One of eight plates that form a router's vacuum table. It spreads suction under the work and is cut flat by the machine's own spindle.

Datum: x 0 is the air channel's middle, y 0 the outer end, z 0 the underside.

- Free width between a T-slot strip and the edge profile: x -228.75 to 290.75. Length 1588. Finished top at z 20.
- The channel below is 30 wide, from y 148 to 1428, at 0.8 bar vacuum.
- M6 threads at x ±187.5, y 188, 588, 988 and 1388, with 18 mm sealing washers, 1.6 thick.
- The skimming cutter reaches no nearer to the end than y 65. Other table parts lie at z 18.
- Operators lay 8 mm foam cord round the work and plug unused air ports with 24 mm rubber plugs, 6 thick.
- Load 625 N, spread. Damp, unheated halls.
- 200 a year.

The plate has to stay airtight and flat in damp halls, so I use phenolic laminate, which swells far less than fibreboard. It is routed from sheet, then skimmed and grooved in its place on the bed.

Grooves 6 x 6 mm take the cord, which the work squeezes flush: thirteen lengthwise at 37.5 mm pitch and 38 across at 40 mm. The outermost lengthwise one uses the extra width towards the edge profile.

Three 20 mm ports stand over the channel at y 408, 848 and 1408, each on a cross groove. Their 24 mm seats go 14 mm deep, so a 6 mm plug ends 2 mm below the grooves' floor and air can pass over it.

The screws lie midway between grooves. Their 19 mm pockets leave at least 6 mm of wall, so they draw no air. At 12 mm deep they keep the heads 4 mm below the cutter.

The first 65 mm, which the cutter cannot reach, lies at 18 mm.

CAD program (CadQuery, mm):

```python
"""Right field."""

import cadquery as cq

BOTH = (1, -1)


def row(first, pitch, count):
    return [first + k * pitch for k in range(count)]


def centred(pitch, count):
    return row(-pitch * (count - 1) / 2, pitch, count)


CLEAR = {3: 3.4, 4: 4.5, 5: 5.5, 6: 6.6, 8: 9, 12: 13.5, 16: 17.5}
WORK_FRONT = 88  # the spindle's axis at the front end of Y
CROSS_Y = row(WORK_FRONT + 100, 400, 9)
TABLE_T = 20
PLATE_W = 2044
SKIM, BORDER = 2, 65  # the machine skims its own fields flat; all else on the table, and the border that it can't reach, lies so much lower
LOW_T = TABLE_T - SKIM
GROOVE, GROOVE_PITCH, GROOVES = 6, 37.5, 12
FIELD_PITCH, FIELD_L = (GROOVES + 1) * GROOVE_PITCH, WORK_FRONT + 1500
CROSS_GROOVE_Y = row(WORK_FRONT, 40, 38)
STRIP_W = 30
FIELD_W, FIELD_X = FIELD_PITCH - STRIP_W, centred(FIELD_PITCH, 4)
FIELD_SCREW_X = 5 * GROOVE_PITCH
FIELD_SCREW_SINK = 12
FIELD_SINK_D = 19
FIELD_HOLES = [(s * FIELD_SCREW_X, y) for s in BOTH for y in CROSS_Y[:4]]
PORT_D, PORT_Y = 20, [CROSS_GROOVE_Y[k] for k in (8, 19, 33)]
PLUG_SEAT_D, PLUG_SEAT_DEPTH = 24, 14


def field_grooves(side):
    """The lengthwise grooves of a field; an outer one (side 1 or -1) has one more."""
    inner = centred(GROOVE_PITCH, GROOVES)
    return sorted(inner + [side * (inner[-1] + GROOVE_PITCH)] * abs(side))


def vacuum_field(side):
    """The operator lays foam cord in the grooves round the work and plugs the ports outside it, or lays a porous spoilboard over them."""
    xs, ys, border = field_grooves(side), CROSS_GROOVE_Y, PLATE_W / 2 - FIELD_X[-1]
    left = -border if side < 0 else -FIELD_W / 2
    right = border if side > 0 else FIELD_W / 2
    low_border = cq.Workplane("XY", origin=(-FIELD_W, 0, LOW_T)).box(2 * FIELD_W, BORDER, SKIM, centered=False)
    grid = (
        cq.Workplane("XY", origin=((xs[0] + xs[-1]) / 2, (ys[0] + ys[-1]) / 2, TABLE_T - GROOVE))
        .rect(xs[-1] - xs[0], ys[-1] - ys[0])
        .offset2D(GROOVE / 2)
        .rarray(GROOVE_PITCH, ys[1] - ys[0], len(xs) - 1, len(ys) - 1)
        .rect(GROOVE_PITCH - GROOVE, ys[1] - ys[0] - GROOVE)
        .extrude(TABLE_T, clean=False)
    )
    return (
        cq.Workplane("XY", origin=(left, 0, 0))
        .box(right - left, FIELD_L, TABLE_T, centered=False)
        .cut(low_border)
        .copyWorkplane(cq.Workplane("XY", origin=(0, 0, TABLE_T)))
        .pushPoints([(0, y) for y in PORT_Y])
        .cboreHole(PORT_D, PLUG_SEAT_D, PLUG_SEAT_DEPTH)
        .pushPoints(FIELD_HOLES)
        .cboreHole(CLEAR[6], FIELD_SINK_D, FIELD_SCREW_SINK)
        .cut(grid, clean=False)
    )


result = vacuum_field(1)
```
